Our test hand and forearm, 1.3 kg with the orthosis on it, stick out freely from a bench stand. The stand is built of 45 × 45 mm profile with 10 mm slots. I need the stub that joins the two.

Take the back wall of the forearm's socket as datum. The socket is 45.6 mm square and 40 mm deep, and the sleeve over the forearm ends 8 mm further out. Two M6 screws enter from one side, 9 and 32 mm from the back wall. Each pulls on a drop-in slot nut, 22 mm long, which reaches 8 mm back and 14 mm forward from its screw. The stand's connectors need at least 20 mm of free length beyond the sleeve.

The load's centre lies roughly 200 mm in front of the socket. Ten a year.

A length of the stand's own profile is the simplest joint: it fits the socket, takes the slot nuts and accepts the stand's connectors. The section is standard 45 × 45 mm extrusion in 6063-T6, bought as bar, so sawing is the only work.

The length follows from the neighbours. The socket takes 40 mm, the sleeve another 8, and 24 mm stays free for the connectors: 72 mm in all. The second nut ends 46 mm from the back wall, so both are fully held in the slot, with 1 mm between them.

The load is small: 13 N × 0.2 m = 2.6 N m at the socket, which a section made for machine frames hardly notices. The slots on the other three sides stay free.

CAD program (CadQuery, mm):

```python
"""Support profile."""

import cadquery as cq

PROFILE_W = 45
PROFILE_L = 72
PROFILE_R = 3
PROFILE_SLOT, PROFILE_LIP, PROFILE_ROOM, PROFILE_DEEP, PROFILE_BORE, PROFILE_CORNER_BORE = 10, 4.5, 20, 13.5, 10, 7

face, low = PROFILE_W / 2, PROFILE_W / 2 - PROFILE_DEEP
half = [(face + 1, PROFILE_SLOT / 2), (face - PROFILE_LIP, PROFILE_SLOT / 2), (face - PROFILE_LIP, PROFILE_ROOM / 2), (low + 4, PROFILE_ROOM / 2), (low, PROFILE_ROOM / 2 - 4)]

slot = cq.Workplane("XY").polyline(half + [(x, -y) for x, y in half[::-1]]).close().extrude(PROFILE_L)

profile = (
    cq.Workplane("XY")
    .rect(PROFILE_W, PROFILE_W)
    .extrude(PROFILE_L)
    .edges("|Z")
    .fillet(PROFILE_R)
)
for i in range(4):
    profile = profile.cut(slot.rotate((0, 0, 0), (0, 0, 1), 90 * i))

bores = (
    cq.Workplane("XY")
    .circle(PROFILE_BORE / 2)
    .rarray(PROFILE_W - 12, PROFILE_W - 12, 2, 2)
    .circle(PROFILE_CORNER_BORE / 2)
    .extrude(PROFILE_L)
)

result = profile.cut(bores)
```
